Loops of wire rope carry the floating camera deck of a small car. This block anchors two straight runs of rope to a plate. Datum: the plate's surface and the block's outer end.
- Ropes: 5 mm, parallel, 35 mm of each clamped. Their centres lie 5 mm in and 35 up, and 24 mm in and 16 up.
- Clamp bar: 35 x 35 x 4 mm, grooved, with one M4 thread in its middle. It presses on both ropes from the inner side, at 45 degrees.
- Another block with its clamp faces this one, about 56 mm from clamp to clamp, so a straight driver can't get in from there.
- Plate: M4 clearance holes 11 mm in, 12 to each side. Under most blocks it runs on more than 11 mm past the outer end. The ropes are clamped on the bench, before the block is screwed to it.
- Load: about 80 N in any direction, shaking.
- 1,800 a year; every gram counts.

Both ropes lie on one 45 degree line, so the block is a wedge 35 mm wide with a sloping face through their centres. Each groove is a 5 mm hole drilled before the outline is milled, which then halves it. The rope sits in a true half round.

The clamp's screw can't be driven from the slope, because the opposite block is in the way. I turn it round: an 11 mm hole in the tall outer face lets an M4 countersunk screw in from behind. Its head seats 3.5 mm under the slope and pulls the bar down on the ropes. The hole slants at 45 degrees and points at the plate 11 mm beyond the tall face, so the screw must be tightened before the block goes on its plate.

With twelve on a car, solid wedges would be dead weight at 80 N. The block is hollowed from its base in three steps, 13.5, 20 and 24.5 mm high, which follow the slope. Outer walls stay 1.2 mm. Bosses 7.6 mm across remain round the two M4 base threads, each 9 mm deep. 6061-T6 mills well and is strong enough.

The model, in build123d:

```python
"""Rope block. Its tall face lies on x = 0, and its slope rises toward it at 45 degrees."""

import math
from build123d import *

PITCH = {3: 0.5, 4: 0.7, 5: 0.8, 6: 1}
CLEAR = {3: 3.4, 4: 4.5, 5: 5.5, 6: 6.6}
SUNK_HEAD = 2.24  # ISO 10642 head, times the thread
BLOCK_W, BLOCK_BASE, BLOCK_RISE = 35, 22, 40
BLOCK_WALL, BLOCK_BOSS_D, BLOCK_HOLLOW = 1.2, 7.6, [(-20.8, 13.5), (-14.3, 20), (-7.8, 24.5)]  # hollowed from the base in steps
BLOCK_ACCESS_D, BLOCK_SEAT = 11, 3.5  # the clamp's screw goes in through the tall face, and its head lies so far under the slope
BLOCK_SCREW_Y, BLOCK_SCREW_X = 12, -11
ROPE_D = 5
ROPE_X = (-5, -24)


def outline(points, plane=Plane.XY):
    """A face through corners (x, y); a third number rounds the corner, or chamfers it if it is negative."""
    corners = []
    for before, point, after in zip([points[-1], *points], points, [*points[1:], points[0]]):
        at, size = Vector(point[:2]), point[2] if len(point) > 2 else 0
        back, on = (Vector(before[:2]) - at).normalized(), (Vector(after[:2]) - at).normalized()
        half = math.radians(back.get_angle(on)) / 2
        cut = size / math.tan(half) if size > 0 else -size
        crest = at + (back + on).normalized() * (size / math.sin(half) - size) if size > 0 else None
        corners.append((at + back * cut, crest, at + on * cut))
    edges = []
    for (start, crest, end), following in zip(corners, [*corners[1:], corners[0]]):
        if (end - start).length > 1e-6:
            edges.append(Edge.make_line(start, end) if crest is None else Edge.make_three_point_arc(start, crest, end))
        if (following[0] - end).length > 1e-6:
            edges.append(Edge.make_line(end, following[0]))
    face = Face(Wire(edges))
    return plane * (face if face.normal_at().Z > 0 else -face)


def section(points):
    """The half section of a round piece, as corners (radius, z)."""
    return outline(points, Plane.XZ)


def four(points):
    """Each point in all four quarters."""
    return [place for x, y in points for place in dict.fromkeys([(x, y), (-x, y), (-x, -y), (x, -y)])]


def window(x0, y0, x1, y1, radius):
    return outline([(x0, y0, radius), (x1, y0, radius), (x1, y1, radius), (x0, y1, radius)])


def slot_face(length, width):
    return outline([(x * (length + width) / 2, y * width / 2, width / 2) for x, y in four([(1, 1)])])


def tapped(d, depth):
    """A blind thread down from z = 0; the core hole goes two pitches deeper."""
    core, end = (d - PITCH[d]) / 2, depth + 2 * PITCH[d]
    return Solid.revolve(section([(0, 0), (d / 2, 0), (d / 2, -depth), (core, -depth), (core, -end), (0, -end - 0.6 * core)]), 360, Axis.Z)


def cut(cutter, *places):
    with Locations(*places):
        add(cutter, mode=Mode.SUBTRACT)


def cross_hole(d, at, axis):
    """A hole right through, along x or y."""
    with Locations(at):
        Cylinder(d / 2, 400, rotation=(0, 90, 0) if axis == "x" else (90, 0, 0), mode=Mode.SUBTRACT)


def grown(face, by):
    return (Face(face.outer_wire().offset_2d(by)) - [Face(wire.offset_2d(-by)) for wire in face.inner_wires()]).faces()


SLOPE = Pos(sum(ROPE_X) / 2, 0, BLOCK_RISE + sum(ROPE_X) / 2) * Rot(0, -45, 0)  # the middle of a block's slope, z pointing out
CLAMP_SCREW = SLOPE * Pos(0, 0, -BLOCK_SEAT) * Rot(180, 0, 0)


def block_hollow(toe):
    """One step of a rope block's hollow, from the tall face's wall to toe, round the bosses of the two screws."""
    side, radius = BLOCK_W / 2 - BLOCK_WALL, 2.7
    bosses = [Pos(BLOCK_SCREW_X, end * (BLOCK_SCREW_Y + 10)) * Rot(0, 0, 90) * slot_face(20, BLOCK_BOSS_D + 2 * radius) for end in (1, -1)]
    return grown((window(toe + radius, radius - side, -BLOCK_WALL - radius, side - radius, 0) - bosses).face(), radius)


toe = ROPE_X[1] - 3.5
with BuildPart() as block:
    extrude(outline([(0, 0), (0, BLOCK_RISE - 1.5), (-1.5, BLOCK_RISE - 1.5), (toe, BLOCK_RISE + toe), (toe, BLOCK_RISE + toe - 2), (-BLOCK_BASE, 0)], Plane.XZ), BLOCK_W / 2, both=True)
    for x in ROPE_X:
        cross_hole(ROPE_D, (x, 0, BLOCK_RISE + x), "y")
    for x, ceiling in BLOCK_HOLLOW:
        extrude(block_hollow(x), ceiling, dir=(0, 0, 1), mode=Mode.SUBTRACT)
    cut(tapped(4, 9), *[Pos(BLOCK_SCREW_X, side * BLOCK_SCREW_Y, 0) * Rot(180, 0, 0) for side in (-1, 1)])
    with Locations(CLAMP_SCREW * Pos(0, 0, (BLOCK_ACCESS_D - SUNK_HEAD * 4) / 2)):
        CounterSinkHole(CLEAR[4] / 2, BLOCK_ACCESS_D / 2, depth=BLOCK_RISE, counter_sink_angle=90)

result = block.part
```
